A picking robot's rods turn on balls, each standing on a stud in an aluminium part. Distances run from the ball's centre along the stud.

- Ball: 12 mm, running greased in a plastic seat.
- Aluminium face at 16 mm, at least 12 mm across, with an M6 thread 13 mm deep.
- The rod pulls up to 420 N across the stud, reversing with every stroke. The stud must not work loose.
- The rod swings 42° to the side. The seat's edge then comes within 3.4 mm of the stud's axis at 5.8 mm, and the cup's edge within 3.5 mm at 7.5 mm.
- Technicians change it in place with a common spanner.
- 3,500 hours a year in a dry room.
- 1,440 a year.

Swing and strength compete for the neck. At 5 mm in diameter it clears seat and cup, and at its outer end it sees 420 × 7.3 / 12.3 = about 250 MPa. That needs hardened steel, as does the running ball, so the stud is 420 stainless: turned from quenched and tempered bar, hardened on ball, neck and cone, and ground on the ball.

R1 at both ends softens the neck. From 7.5 mm it widens as a cone to 8.5 mm, since the bending moment grows toward the thread.

A 10 mm hexagon, 5 mm long, is both spanner grip and seat. Tightened to 6 N·m, the M6 thread pulls with about 6 / (0.2 × 0.006) = 5 kN. This keeps the seat shut up to about 5,000 × (10² + 6²) / (8 × 10) = 8.5 N·m, against 420 N × 16 mm = 6.7. Rougher threads can cost a quarter of that pull, which leaves 6.4 N·m, and the seat may then open slightly at the highest load. So the stud goes in with locking compound on its thread, fresh at every change. A 4.6 mm relief lets the seat land flat.

The model, in CadQuery:

```python
"""Ball stud."""

import cadquery as cq

PAIR = 76
BARREL_L = 44
BALL_D = 12
NECK_D = 5
NECK_R = 1
NECK_TO = 7.5
STUD_HEX = 10
HEX_FROM = 11
STUD_THREAD = 11
STUD_SEAT = (PAIR - BARREL_L) / 2
STUD_CONE, HEX_CORNERS = 8.5, 11  # the hexagon's corners are turned down to clear the cup
STUD_RELIEF, STUD_RELIEF_L, STUD_RELIEF_R = 4.6, 2, 0.5


def half_section(*points):
    """A profile of (radius, z) corners, to be revolved about Z."""
    return cq.Workplane("XZ").polyline(points).close()


def stud_hexagon():
    return (
        cq.Workplane("XY", origin=(0, 0, HEX_FROM))
        .transformed(rotate=(0, 0, 30))
        .polygon(6, STUD_HEX, circumscribed=True)
    )


end, relief_end = STUD_SEAT + STUD_THREAD, STUD_SEAT + STUD_RELIEF_L
shank = half_section(
    (0, 0), (NECK_D / 2, 0), (NECK_D / 2, NECK_TO), (STUD_CONE / 2, HEX_FROM), (STUD_CONE / 2, STUD_SEAT), (STUD_RELIEF / 2, STUD_SEAT),
    (STUD_RELIEF / 2, relief_end), (3, relief_end), (3, end - 0.7), (2.3, end), (0, end),
).revolve(360, (0, 0, 0), (0, 1, 0))

stud = cq.Workplane("XY").sphere(BALL_D / 2).union(shank)
for d, radius in ((NECK_D, NECK_R), (STUD_RELIEF, STUD_RELIEF_R)):
    stud = (
        stud.edges("%CIRCLE")
        .filter(lambda e: abs(e.radius() - d / 2) < 0.01)
        .fillet(radius)
    )

hexagon = stud_hexagon().extrude(STUD_SEAT - HEX_FROM).intersect(
    cq.Workplane("XY", origin=(0, 0, HEX_FROM)).circle(HEX_CORNERS / 2).extrude(STUD_SEAT - HEX_FROM)
)

result = stud.union(hexagon)
```
